A touch screen lies on the flat nylon back of a serving robot, and this frame holds and seals it; 300 a year are wanted. All sizes are centred on the screen: its glass flange is 176 × 110 mm and stands 2 mm above the back, the picture needs a window of 155 × 88 mm, and a foam ring 2 mm thick on the flange's edge should be squeezed by 0.6 mm. Four fixed sleeves with 9 mm shoulders stand on a 182 × 120 mm pattern, their 15 mm flanges 6 mm above the back, and damp can carry them up to 0.9 mm outward. Staff wipe the screen with wet cloths.

The frame has to press on the foam by a set amount and yet not be gripped at its corners. The sleeves' flanges leave it 6 mm, but sheet sold as 6 mm may be 0.3 mm thicker, and the screws would then clamp it at the corners. So its rear face is skimmed to a thickness of 5.8 mm, which leaves 0.2 mm of play.

The foam lifts the frame against the flanges, so the play becomes a gap of 0.2 mm between the frame and the robot's back. A rebate 3.2 mm deep leaves 2.6 mm of material round the window. That gives 6 - 2.6 - 2 = 1.4 mm of room for 2 mm of foam, which is the squeeze of 0.6 mm asked for.

The rebate is 0.4 mm larger than the glass each way, so it also centres the screen. The corner holes are 11 mm, which gives the sleeves 1 mm all round against 0.9 mm of movement. The outline of 198 × 136 mm leaves 2.5 mm outside each hole.

ABS stands wet wiping and cuts cleanly. At 300 a year a mould wouldn't pay for a flat frame, so it is routed from black sheet, lying face down. Rear face, rebate, window, holes and outline are then all cut from one side, and the sheet's own surface serves as the visible face. Depths are set from the router's bed, so the 2.6 mm round the window doesn't vary with the sheet.

The part in FreeCAD (millimetres):

```python
"""Bezel."""

import FreeCAD as App
import Part
from FreeCAD import Vector

SCREEN_FLANGE = (176, 110, 2)
SCREEN_WINDOW = (155, 88, 4)
BEZEL, BEZEL_T, BEZEL_SCREWS = (198, 136, 8), 5.8, (182, 120)  # skimmed from 6 mm sheet
BEZEL_PLAY = 0.2  # the sleeves' flanges stand 6 above the back, and the foam lifts the frame against them
BEZEL_HOLE = 11  # 1 mm all round each sleeve: damp nylon carries the screws up to 0.9 outward
SCREEN_FOAM_T, SCREEN_SQUEEZE = 2, 0.6
BEZEL_REBATE = SCREEN_FLANGE[2] + SCREEN_FOAM_T - SCREEN_SQUEEZE - BEZEL_PLAY


def rounded_plate(length, width, radius, height):
    plate = Part.makeBox(length, width, height, Vector(-length / 2, -width / 2, 0))
    corners = [e for e in plate.Edges if abs(e.CenterOfMass.z - height / 2) < 1e-6]
    return plate.makeFillet(radius, corners)


bezel = rounded_plate(*BEZEL, BEZEL_T)
cuts = [rounded_plate(*SCREEN_WINDOW, BEZEL_T)]
for x in (-BEZEL_SCREWS[0] / 2, BEZEL_SCREWS[0] / 2):
    for y in (-BEZEL_SCREWS[1] / 2, BEZEL_SCREWS[1] / 2):
        cuts.append(Part.makeCylinder(BEZEL_HOLE / 2, BEZEL_T, Vector(x, y, 0)))
for c in cuts:
    bezel = bezel.cut(c)

# rebate for the screen's glass and its gasket
rebate = rounded_plate(SCREEN_FLANGE[0] + 0.4, SCREEN_FLANGE[1] + 0.4, SCREEN_WINDOW[2], BEZEL_REBATE)
bezel = bezel.cut(rebate)

result = bezel.removeSplitter()
Part.show(result)
```
